Each end of an underwater power housing needs a removable flange between tube and end cap, 80 a year, tight at 3.0 MPa in sea water. The tube is 88.9 mm outside and 77 mm inside, opened to 78.4 mm for its first 7 mm, with two 3.4 mm radial holes 4 mm from its end, 20° either side of the bottom; the flat cap has a 57.8 mm pilot 2 mm long and four M3 screws on an 81 mm circle at 45°. On the inner end, measured from the axis, a chassis brings two 3 mm dowels at 32.5 mm left and right, projecting 5 mm, two M3 bracket screws 30.5 mm to the sides and 10.5 mm up, and an M3 earth screw 32.5 mm up. This is the protective earth of a 400 V supply, and it runs on through the lock and cap screws to the tube and the cap.

The water's end load is 3.0 × π × 44.45² = 18.6 kN. A 10 mm lip rests on the tube's end and takes it in compression, so two M3 lock screws in the spigot only hold the flange ashore and carry the earth to the tube.

The spigot is 76.9 mm in diameter and 24 mm long. It has two grooves for 3 mm cord, 2.4 mm deep from the tube's bore, which gives 20% squeeze; the second ring backs up the first. A 1.5 mm deep face groove squeezes 2 mm cord by 25% under the cap.

The 58 mm bore fits the cap's pilot and leaves a 7.1 mm wall behind the radial grooves, enough for the dowel holes and M3 threads. The lock threads stop 6.4 mm deep, short of the bore. Two notches under the lip take a blade, because the O-rings grip.

The flange is turned from hollow bar; the face groove, threads and notches are milled. Hard anodising protects it, but it also insulates. So that the earth gets through, all M3 threads are plugged in the bath and the earth screw's seat is masked, 7 mm across. Jointing compound on the lock and cap screws guards the bare threads that the sea can reach.

The part in FreeCAD (millimetres):

```python
"""Power flange. The tube's end lies at z = 0, with the cap toward +z and the spigot toward -z; +y is up."""

import math
import FreeCAD as App
import Part
from FreeCAD import Vector

PITCH = {2: 0.4, 2.5: 0.45, 3: 0.5, 4: 0.7, 5: 0.8, 6: 1, 8: 1.25, 10: 1.5, 12: 1, 14: 1.5, 24: 1.5, 36: 2}
SMALL = dict(od=88.9, id=77, seal=77, bore=58, length=250, bolt_r=40.5, bolts=4, face_r=33, tray_r=32.5, lock=6.4)  # this flange and its tube, whose bore is 77 all through behind its mouths
LIP, SPIGOT, SPIGOT_PLAY, LOCK_Z, LOCK_ANGLE = 10, 24, 0.1, 4, 20  # the lock screws lie 4 from the tube's end, 20 degrees either side of the bottom
PRY_D, PRY_W, PRY_DEPTH = 16, 2, 3.5  # notches under a flange's lip, for a blade
GLAND_DEPTH = 2.4
GLAND_W = 4
GLAND_Z = (9.5, 16.5)
FACE_DEPTH = 1.5
FACE_W = 2.8
LEAD_IN = 0.5
TRAY_THREAD = 8
DOWEL_D = 3
DOWEL_L = 12
DOWEL_IN = 7
BRACKET_Y = 30.5
BRACKET_Z = 10.5
UP = Vector(0, 0, 1)
DOWN = Vector(0, 0, -1)
SIDES = (1, -1)


def both(points):
    """The points on both sides of the centre line."""
    return [(x, side * y) for x, y in points for side in SIDES]


def polar(radius, count, first=0):
    return [(radius * math.cos(a), radius * math.sin(a)) for a in (math.radians(first + 360 * k / count) for k in range(count))]


def section(points):
    """A half section (radius, z) to revolve."""
    corners = [Vector(r, 0, z) for r, z in points]
    return Part.Face(Part.makePolygon(corners + corners[:1]))


def bore(shape, places, diameter, depth):
    """Cut holes at places, each a point and the direction out of the material."""
    return shape.cut([Part.makeCylinder(diameter / 2, depth, point, way * -1) for point, way in places])


def tapped(shape, places, size, depth, drilled=0):
    shape = bore(shape, places, size, depth)
    if drilled:
        shape = bore(shape, places, size - PITCH[size], drilled)
    return shape


def level(points, z, way=UP):
    return [(Vector(x, y, z), way) for x, y in points]


BRACKET_HOLES = [(s * BRACKET_Y, BRACKET_Z) for s in SIDES]


def bolt_circle(size):
    return polar(size["bolt_r"], size["bolts"], 45)


def lock_places(radius, z):
    """The seats of a flange's two lock screws."""
    return [(Vector(radius * x, radius * y, z), Vector(x, y, 0)) for s in SIDES for x, y in polar(1, 1, 270 + s * LOCK_ANGLE)]


size = SMALL

outside, inside, spigot, root = size["od"] / 2, size["bore"] / 2, (size["seal"] - SPIGOT_PLAY) / 2, size["seal"] / 2 - GLAND_DEPTH
grooves = [p for z in GLAND_Z for p in ((spigot, -z), (root, -z), (root, -z - GLAND_W), (spigot, -z - GLAND_W))]
half = section([(inside + LEAD_IN, LIP), (outside, LIP), (outside, 0), (spigot, 0), *grooves, (spigot, 1.5 - SPIGOT), (spigot - LEAD_IN, -SPIGOT), (inside, -SPIGOT), (inside, LIP - LEAD_IN)])
ends = level([(s * size["tray_r"], 0) for s in SIDES], -SPIGOT, DOWN)

part = half.revolve(Vector(0, 0, 0), UP, 360)
floor = Vector(0, 0, LIP - FACE_DEPTH)
face_groove = Part.makeCylinder(size["face_r"] + FACE_W / 2, FACE_DEPTH, floor).cut(
    Part.makeCylinder(size["face_r"] - FACE_W / 2, FACE_DEPTH, floor)
)
part = part.cut(face_groove)
part = tapped(part, level(bolt_circle(size), LIP), 3, LIP)
part = tapped(part, lock_places(spigot, -LOCK_Z), 3, size["lock"], size["lock"] + 0.8)
part = bore(part, level(both([(0, outside + PRY_D / 2 - PRY_DEPTH)]), PRY_W), PRY_D, PRY_W)
part = bore(part, ends, DOWEL_D + 0.2, DOWEL_L - DOWEL_IN + 1)
part = tapped(part, level([(0, size["tray_r"]), *BRACKET_HOLES], -SPIGOT, DOWN), 3, TRAY_THREAD, TRAY_THREAD + 1.5)

result = part.removeSplitter()
Part.show(result)
```
